Behind the door of a breaker's cabinet, strong springs and levers can move without warning; this screen keeps hands away while the mechanism stays in view. Positions are (right, up) in mm from the lower left fixing point. M6 fixing points lie in one plane at (0, 0), (514, 0), (514, 505), (0, 940), (514, 940), (50, 465) and (170, 465). An indicator plate 160 mm wide, centred at 285, fills the height from 105 to 475 and stays uncovered. A spanner must reach a shaft at (200, 506), and 18 mm spindles pass through at (32, 823) and (142, 957). A blind rubber grommet for a 32 mm hole keeps fingers out when the spanner is away. On the right, the gap back to a panel 137 mm behind must be closed too, except for a cable at height 329. It sees -25 to +40 °C; 300 a year.

The screen has to be clear and must not shatter when a tool strikes it, so I take 4 mm PET sheet. It is cut to shape, and its right side is bent back hot with a 16 mm inner radius. One sheet, 608 mm wide and 985 mm high in front, then closes both front and side. The side reaches 132 mm back and stops 5 mm short of the panel.

A window 4 mm larger than the indicator plate fits around it. The spanner gets a 32 mm hole and the lower spindle a 22 mm one. The upper spindle lies only 8 mm under the top edge, where a hole would break out, so it gets an open notch. Another notch in the side's rear edge passes the cable.

PET grows and shrinks more than steel, by about 0.058 mm per metre and degree. Fitted at 20 °C and cooled to -25 °C, the sheet shrinks 2.8 mm more than the steel over the 1071 mm between opposite corner screws. Holes of 7.6 mm for all seven M6 screws would allow only 1.6 mm, so the sheet would pull on its screws and could crack. Only the two at height 465 are 7.6 mm; their screws are tight and carry the sheet. From there the farthest corner moves 1.7 mm at most, so the five holes at heights 0, 505 and 940 are 10 mm, which gives 2 mm each way, under 22 mm washers. Their screws are done up only lightly, so that the sheet can slide, and a nylon patch in the thread keeps them from working loose.

CAD program (CadQuery, mm):

```python
"""Guard screen. Keeps hands from the mechanism and its springs when the door is open; its inner face is y = 0, and the lower left fixing point lies at x = -430, z = 885."""

from math import atan2, cos, degrees, hypot, radians, sin

import cadquery as cq


def polar(r, angle, about=(0, 0)):
    return about[0] + r * cos(radians(angle)), about[1] + r * sin(radians(angle))


def heading(a, b):
    return degrees(atan2(b[1] - a[1], b[0] - a[0]))


def swung(point, angle, about=(0, 0)):
    """A point of a lever that stands at an angle on its pivot."""
    return polar(hypot(*point), heading((0, 0), point) + angle, about)


SLIP = 0.2
CLEAR = {4: 4.5, 5: 5.5, 6: 6.6, 8: 9, 10: 11, 12: 13.5, 16: 18, 20: 22}
CHASSIS_T = 20
CHASSIS_Z = 1360
FRONT_FACE = -110
BASE_FRONT = -250
CAM, MAIN = (-305, 1570), (-150, 1680)
WHEEL_GEAR = (4, 85)
PINION_GEAR = (4, 17)
MIDDLE_GEAR = (2.5, 72)
PINION_AT = -33
PINION = polar(WHEEL_GEAR[0] * (WHEEL_GEAR[1] + PINION_GEAR[1]) / 2, PINION_AT, CAM)
HAND_GEAR = (2.5, 22)
HAND_AT = 215
HAND = polar(MIDDLE_GEAR[0] * (MIDDLE_GEAR[1] + HAND_GEAR[1]) / 2, HAND_AT, PINION)
LATCH_PIVOT = (CAM[0] + 70, CAM[1] + 101)
LATCH_ARM = 65
ARM_W = 18
CATCH_REACH = (80, 125)
CATCH_TAIL = 220
CATCH_TAIL_AT = 173
CATCH_PIVOT = (MAIN[0] + CATCH_REACH[0], MAIN[1] + CATCH_REACH[1])
HALF_D = 20
TAIL_PLAY = 0.4
HALF = swung((CATCH_TAIL + TAIL_PLAY, -HALF_D / 2 - SLIP), CATCH_TAIL_AT, CATCH_PIVOT)
COIL_WALL = 10
COIL_TIP = 16
COIL_STROKE = 16
BRACKET_T = 16
POLE_T = 8
BOBBIN_L = 72
COIL_END = -POLE_T - BOBBIN_L - COIL_WALL
COIL_REACH = BRACKET_T + COIL_TIP
CLOSE_COIL = (LATCH_PIVOT[0] - ARM_W / 2 - COIL_REACH, LATCH_PIVOT[1] + LATCH_ARM)
PLUNGER_TAIL = COIL_END - COIL_STROKE - 4
CLOSE_AXLE = (CLOSE_COIL[0] + PLUNGER_TAIL - 12, CLOSE_COIL[1] - 28)
SIGHT_X = (-192, -98)
INDICATOR_X = sum(SIGHT_X) / 2
INDICATOR_W = 160
INDICATOR_FOOT = 990
SCREEN_X, SCREEN_Z, SCREEN_T, SCREEN_BEND, SPANNER_HOLE, KNOB_HOLE = (-470, 138), (865, 1850), 4, 16, 32, 22
SCREEN_POSTS, SCREEN_EDGE, SCREEN_FEET = [(-430, 1825), (84, 1825), (84, 1390)], (-380, -260), [(-430, 885), (84, 885)]
SCREEN_HOLDS = [(x, CHASSIS_Z - CHASSIS_T / 2) for x in SCREEN_EDGE]  # these two screws carry the sheet
SLIDE_HOLE = 10  # lets the sheet shrink and grow past the other five
PANEL_T = 2.5
PANEL_Y = FRONT_FACE - PANEL_T
DUCT_Z = (1862, 1682, 1520, 1358, 1214)


def window(w, h, r, at):
    """A cutter with rounded corners through the front of the screen."""
    return (
        cq.Workplane("XZ", origin=(at[0], 0, at[1]))
        .rect(w, h)
        .extrude(SCREEN_T)
        .edges("|Y")
        .fillet(r)
    )


(x0, x1), depth = SCREEN_X, PANEL_Y - BASE_FRONT - 5

part = (
    cq.Workplane("XY", origin=(0, 0, SCREEN_Z[0]))
    .moveTo(x0, -SCREEN_T)
    .lineTo(x1 - SCREEN_BEND - SCREEN_T, -SCREEN_T)
    .tangentArcPoint((x1, SCREEN_BEND), relative=False)
    .lineTo(x1, depth)
    .lineTo(x1 - SCREEN_T, depth)
    .lineTo(x1 - SCREEN_T, SCREEN_BEND)
    .tangentArcPoint((x1 - SCREEN_T - SCREEN_BEND, 0), relative=False)
    .lineTo(x0, 0)
    .close()
    .extrude(SCREEN_Z[1] - SCREEN_Z[0])
)

indicator = window(INDICATOR_W + 4, CHASSIS_Z - INDICATOR_FOOT + 4, 8, (INDICATOR_X, (CHASSIS_Z + INDICATOR_FOOT) / 2))
part = part.cut(indicator)
part = part.cut(window(KNOB_HOLE, 36, 9, (HALF[0], SCREEN_Z[1])))

# for the cable through the side
lead = (
    cq.Workplane("YZ", origin=(x1, depth, DUCT_Z[-1]))
    .rect(90, 24)
    .extrude(-SCREEN_T)
    .edges("|X")
    .fillet(10)
)
part = part.cut(lead)

for d, places in ((SLIDE_HOLE, SCREEN_POSTS + SCREEN_FEET), (CLEAR[6] + 1, SCREEN_HOLDS), (SPANNER_HOLE, [HAND]), (KNOB_HOLE, [CLOSE_AXLE])):
    part = part.cut(cq.Workplane("XZ").pushPoints(places).circle(d / 2).extrude(SCREEN_T))

result = part
```
